- Continues a robot's dark visor back to its right ear, like the arm of a pair of glasses.
- Datum: head's middle plane, neck axis, floor.
- Head: an egg-like shell, 98 mm from the middle plane at its widest, 20 mm behind the axis, where its front and back halves meet. The temple stays on the front half.
- Visor frame: side wall 92 mm from the middle plane, ending 28 mm ahead of the axis. It slides out forward for service.
- Visor: foremost point 95 mm ahead of the axis at 1,465 mm; lower edge at 1,449 mm, upper corners at 1,553 mm; face curved to 155 mm radius from above and 180 mm from the side.
- One 2.9 mm tapping screw (head 5.5 x 2.4 mm) goes in from the side, 48 mm ahead and 1,500 mm high, and holds the frame.
- No load beyond that screw and wiping cloths.
- 150 a year, gloss finish.

This piece fills the space between an egg-shaped head and a smooth outer line, so its thickness runs from about 1.5 mm at the head's widest point to well over 10 mm at the upper edge just behind the visor frame. No sheet process gives that, and 150 a year doesn't pay for a mould. Printed PA12 does it directly, and gloss paint matches the visor once the print's grain is filled and sanded.

The outside is part of a sphere of 900 mm radius that peaks 100 mm from the middle plane, just over the head. The lower edge carries on level from the visor's. The upper one slopes down at 36 degrees to a round tip of 29 mm radius.

Inside, it sits 0.05 mm off the head's front half, for the bond, and 0.3 mm clear of the back half. The same 0.3 mm frees the visor frame, so that can slide out. The screw's head sinks into a 6 mm recess with about 3 mm of nylon under it.

The part in build123d (millimetres):

```python
"""Right temple."""

import math
from bisect import bisect
from functools import cache
from itertools import accumulate
from build123d import *

SEAM = 0.09  # each half stops this short of its parting, for the bond line
DRAFT = 2  # the sides of each half lean in from its parting by this angle
SPINE = 20  # x of the parting of skirt, torso and head
SKIRT = ((74, -260, 234, 236, 2.5, 0), (89, -279, 255, 257, 2.5, 0), (105, -290, 267, 271, 2.5, 0), (130, -297, 275, 281, 2.5, 0),
         (172, -299, 277, 285, 2.5, 0), (270, -289, 274, 280, 2.5, 0), (410, -263, 259, 263, 2.5, 0), (560, -227, 233, 237, 2.5, 0),
         (690, -186, 202, 204, 2.5, 1), (800, -145, 167, 169, 2.5, 2), (860, -119, 141, 148, 2.5, 1), (904, -96, 114, 130, 2.5, 0))
TORSO = ((880, -109, 128, 138, 2.5), (930, -106, 127, 139, 2.6), (985, -112, 129, 144, 2.8), (1040, -133, 137, 152, 3.1),
         (1090, -161, 142, 158, 3.3), (1145, -179, 146, 162, 3.4), (1200, -158, 146, 163, 3.4), (1245, -114, 141, 163, 3.2),
         (1285, -80, 124, 161, 2.8), (1309, -64, 105, 151, 2.5), (1321, -58, 93, 130, 2.3), (1327, -55, 86, 98, 2.1),
         (1335, -53, 82, 72, 2), (1349, -52, 80, 60, 2), (1364, -52, 80, 58, 2))
HEAD = ((1345, -52, 80, 60, 2), (1364, -52, 80, 59, 2), (1380, -58, 86, 62, 2), (1402, -75, 108, 74, 2.2), (1430, -88, 130, 90, 2.4),
        (1460, -91, 142, 97, 2.5), (1490, -89, 145, 98, 2.5), (1525, -80, 138, 95, 2.5), (1558, -63, 119, 82, 2.4),
        (1583, -32, 86, 57, 2.2), (1596, -4, 52, 28, 2), (1600, 16, 25, 4, 2))
RELIEF, RELIEF_SLOPE = 3, 28
APRON = ((872, 0), (872, 22), (871, 42), (862, 57), (829, 67), (742, 78), (670, 88), (591, 101), (512, 113), (443, 125), (373, 138), (320, 151), (288, 165), (278, 180))
PINAFORE = ((968, 0), (968, 18), (968, 34), (970, 45), (984, 51), (1020, 52), (1090, 52), (1160, 52), (1225, 52), (1275, 53), (1303, 58), (1315, 70), (1319, 90),
            (1315, 113), (1302, 129), (1270, 138), (1225, 140), (1165, 140), (1090, 139), (1020, 137), (984, 137), (970, 143), (968, 153), (968, 166), (968, 180))
BACK_X = 133  # flat between the shoulder blades
VISOR_X, VISOR_Z, VISOR_PLAN_R, VISOR_SIDE_R = -95, 1465, 155, 180  # its foremost point, and its radii seen from above and from the side
VISOR_W = 184
VISOR_LOW = 1449
VISOR_CORNER_Z = 1553
TEMPLE_CROWN, TEMPLE_DOME, TEMPLE_TIP, TEMPLE_TIP_R, TEMPLE_BROW_R, TEMPLE_SLOPE = (10, 100, 1495), 900, 59, 29, 20, 36
TEMPLE_PLAY, VISOR_SCREW, VISOR_SCREW_SEAT = 0.3, (-48, 95.5, 1500), 6
FRAME_END = -28
FRAME_GAP = 0.05
CLEAR = {3: 3.4, 4: 4.5, 5: 5.5, 6: 6.6}  # ISO 273 clearance holes
SIDES = (-1, 1)
UP = (Align.CENTER, Align.CENTER, Align.MIN)


def through(rows):
    """A function of 0..1 that runs smoothly through the rows."""
    steps = [math.hypot(b[0] - a[0], max(abs(v - u) for u, v in zip(a[1:4], b[1:4]))) for a, b in zip(rows, rows[1:])]
    rates = [[(v - u) / h for u, v in zip(a, b)] for a, b, h in zip(rows, rows[1:], steps)]
    slopes = [*rates, rates[-1]]
    for _ in range(30):
        for k, (g, h) in enumerate(zip(steps, steps[1:]), 1):
            slopes[k] = [(3 * (h * p + g * q) - h * a - g * b) / (2 * (g + h)) for p, q, a, b in zip(rates[k - 1], rates[k], slopes[k - 1], slopes[k + 1])]
        for end, beside in ((0, 1), (-1, -2)):
            slopes[end] = [(3 * p - a) / 2 for p, a in zip(rates[end], slopes[beside])]
    run = [0, *accumulate(steps)]

    def row(f):
        k = min(max(bisect(run, f * run[-1]) - 1, 0), len(steps) - 1)
        t, h = (f * run[-1] - run[k]) / steps[k], steps[k]
        return [(1 + 2 * t) * (1 - t) ** 2 * a + t * (1 - t) ** 2 * h * p + t * t * (3 - 2 * t) * b + t * t * (t - 1) * h * q
                for a, b, p, q in zip(rows[k], rows[k + 1], slopes[k], slopes[k + 1])]
    return row


@cache
def skin(rows, widest=SPINE, side=0):
    """The point at (0..1 up, angle round from the back), a depth under the surface. Sections are widest at that x, or else in their middle."""
    row = cache(through(rows))

    def outer(f, a):
        z, front, back, half, n, *pleats = row(f)
        mid, c, s = (front + back) / 2 if widest is None else widest, math.cos(a), math.sin(a)
        r = (abs(c) ** n + abs(s) ** n) ** (-1 / n) + sum(pleats) * math.cos(16 * a) * min(c, 0) ** 2 / half
        x = r * c * (back - mid if c > 0 else mid - front)
        lean = 0 if widest is None else (side * x or abs(x)) * math.tan(math.radians(DRAFT))
        return Vector(mid + x, r * s * (half - lean), z)

    def point(f, a, depth=0, e=1e-4):
        if not depth:
            return outer(f, a)
        return outer(f, a) - (outer(f, a + e) - outer(f, a - e)).cross(outer(f + e, a) - outer(f - e, a)).normalized() * depth
    return point


def level(rows, z):
    """How far up the rows, 0..1, that height lies."""
    low, high = 0, 1
    for _ in range(30):
        f = (low + high) / 2
        low, high = (f, high) if skin(rows)(f, 0).Z < z else (low, f)
    return f


def half_skin(rows, side, depth, relief=0):
    """The front (side -1) or back (1) of a shell's surface, a depth under the outside. It runs a little past the parting."""
    levels, around = {SKIRT: (24, 40 if side < 0 else 20), TORSO: (40, 22), HEAD: (24, 14)}[rows]
    past, sections = 1 if rows is HEAD else 4, []
    fade = lambda a: 0.1 + 0.9 * math.cos(a) ** 2 if rows is SKIRT else 1  # the apron's edge sinks toward the parting
    point = lambda f, a, depth: skin(rows, SPINE, side)(f, a, depth - relief * fade(a))
    for i in range(levels + 1):
        f = i / levels * (0.25 + 0.75 * i / levels if rows is SKIRT else 1)
        sweep_angle = math.pi + 2 * math.asin(past / abs(point(f, math.pi * (side > 0), depth).X - SPINE))
        points = [point(f, math.pi * (side < 0) + sweep_angle * (k / around - 0.5), depth) for k in range(around + 1)]
        z = sum(p.Z for p in points) / len(points)
        points = [Vector(p.X if 0 < k < around else SPINE - side * past, p.Y, p.Z if 0 < i < levels else z) for k, p in enumerate(points)]
        sections.append(Wire([Edge.make_spline(points, parameters=list(range(around + 1)))]))
    return Shell.make_loft(sections).face()


def bevel(rows, edge, way, depth):
    """The sloping band that leads up to a raised panel, which lies above (way 1) or below (-1) the edge."""
    left = [(level(rows, z), math.radians(a)) for z, a in edge]
    knots = left + [(f, 2 * math.pi - a) for f, a in left[-2:0:-1]]
    knot = lambda k: (knots[k % len(knots)][0], knots[k % len(knots)][1] + 2 * math.pi * (k // len(knots)))
    between = lambda k: [(9 * (b + c) - a - d) / 16 for a, b, c, d in zip(*map(knot, range(k - 1, k + 3)))]
    line = [(skin(rows)(*p), skin(rows)(*p, 1), p[1]) for k in range(-len(left), len(knots)) for p in (knot(k), between(k))]
    slope, rungs = math.radians(RELIEF_SLOPE), []
    for before, (on, under, a), after in zip(line, line[1:], line[2:]):
        out = on - under
        across = out.cross(after[0] - before[0]).normalized() * way
        rungs.append((a, *(on + out * (rise - depth) + across * (rise / math.tan(slope) + depth * math.tan(slope / 2)) for rise in (-2, RELIEF + 1.5))))
    return rungs


@cache
def half_body(rows, side, depth=0):
    """The solid front or back of skirt, torso or head, with its raised panel, shrunk by depth all round."""
    plain = half_skin(rows, side, depth)
    if rows not in (SKIRT, TORSO):
        ends = plain.edges().sort_by(Axis.Z)
        chords = [Edge.make_line(e @ 0, e @ 1) for e in (ends[0], ends[-1])]
        caps = [Face(Wire(edges)) for edges in ([ends[0], chords[0]], [ends[-1], chords[1]], [*ends[1:3], *chords])]
        return Solid(Shell([plain, *caps])).fix()
    edge, way = (APRON, 1) if rows is SKIRT else (PINAFORE, -1)
    rungs = [r[1:] for r in bevel(rows, edge, way, depth) if abs(r[0] - math.pi * (side < 0)) < math.radians(115)]
    band = Shell.make_loft([Wire([Edge.make_spline(list(rim))]) for rim in zip(*rungs)], ruled=True).face()
    block = beyond(side, rows[0][0] + 4, rows[-1][0] - 4, -2)
    layer, core, _ = sorted(block.split(Compound([plain, half_skin(rows, side, depth, RELIEF)]), Keep.ALL), key=lambda s: s.volume)
    *layers, core = sorted(Compound(Compound([layer, core]).split(band, Keep.ALL)).solids(), key=lambda s: s.volume)
    panel = max(layers, key=lambda s: way * sum(v.Z for v in s.vertices()) / len(s.vertices()))
    core, panel = (max((shell.faces() for shell in s.shells()), key=len) for s in (core, panel))
    solid = Solid(Shell([f for f in [*core, *panel] if (f in core) != (f in panel)])).fix()
    return solid.split(BACK.offset(-depth), Keep.BOTTOM) if rows is TORSO and side > 0 else solid


def beyond(side, low, high, gap=SEAM):
    """The room on one side of the body's parting, between two heights."""
    return Solid.make_box(800, 1200, high - low, Plane((SPINE + side * (gap + 400) - 400, -600, low)))


def visor_body(depth=0):
    """The solid behind the visor's face, shrunk by depth."""
    axis_x = VISOR_X + VISOR_SIDE_R
    with BuildPart() as body:
        with BuildSketch(Plane((axis_x, 0, VISOR_Z)).rotated((0, -20, 0))):
            with Locations((VISOR_PLAN_R - VISOR_SIDE_R, 0)):
                Circle(VISOR_PLAN_R - depth)
            Rectangle(2 * VISOR_SIDE_R, VISOR_W + 40, align=(Align.MAX, Align.CENTER), mode=Mode.INTERSECT)
        revolve(axis=Axis((axis_x, 0, VISOR_Z), (0, 1, 0)), revolution_arc=80)
    return body.part


def temple_outline():
    """A temple seen from the side: a level lower edge, a sloping upper one and a round tip."""
    with BuildSketch(Plane.XZ, mode=Mode.PRIVATE) as outline:
        tip = Vector(TEMPLE_TIP - TEMPLE_TIP_R, VISOR_LOW + TEMPLE_TIP_R)
        touch = tip + Vector(0, TEMPLE_TIP_R).rotate(Axis.Z, -TEMPLE_SLOPE)
        brow = (touch.X - (VISOR_CORNER_Z - touch.Y) / math.tan(math.radians(TEMPLE_SLOPE)), VISOR_CORNER_Z)
        with BuildLine():
            FilletPolyline(touch, brow, (VISOR_X, VISOR_CORNER_Z), radius=TEMPLE_BROW_R)
            Polyline((VISOR_X, VISOR_CORNER_Z), (VISOR_X, VISOR_LOW), (tip.X, VISOR_LOW))
            ThreePointArc((tip.X, VISOR_LOW), (TEMPLE_TIP, tip.Y), touch)
        make_face()
    return outline.sketch


def place(at, z=(0, 0, 1), x=None):
    return Location(Plane(origin=at, x_dir=x, z_dir=z))


VISOR_SEATS = [place((VISOR_SCREW[0], side * VISOR_SCREW[1], VISOR_SCREW[2]), (0, side, 0)) for side in SIDES]
BACK = Plane.YZ.offset(BACK_X)


@cache
def make_right_temple():
    """Carries the visor's line back to the ear. It is bonded to the face, and its front laps the visor's frame."""
    x, y, z = TEMPLE_CROWN
    with BuildPart() as front:
        extrude(temple_outline(), -y - 5)
        split(bisect_by=Plane.YZ.offset(FRAME_END), keep=Keep.BOTTOM)
        add(visor_body(), mode=Mode.SUBTRACT)
    with BuildPart() as temple:
        extrude(temple_outline(), -y - 5)
        with Locations((x, y - TEMPLE_DOME, z)):
            Sphere(TEMPLE_DOME, mode=Mode.INTERSECT)
        with Locations((FRAME_END + TEMPLE_PLAY, 0, z)):
            Box(100, VISOR_W + 2 * TEMPLE_PLAY, 200, align=(Align.MAX, Align.CENTER, Align.CENTER), mode=Mode.SUBTRACT)
        add(front.part, mode=Mode.SUBTRACT)
        for side, gap in zip(SIDES, (FRAME_GAP, TEMPLE_PLAY)):
            add(half_body(HEAD, side, -gap), mode=Mode.SUBTRACT)
        with Locations(VISOR_SEATS[1]):
            Cylinder(VISOR_SCREW_SEAT / 2, 10, align=UP, mode=Mode.SUBTRACT)
            Hole(CLEAR[3] / 2, 10)
    return temple.part


result = make_right_temple()
```
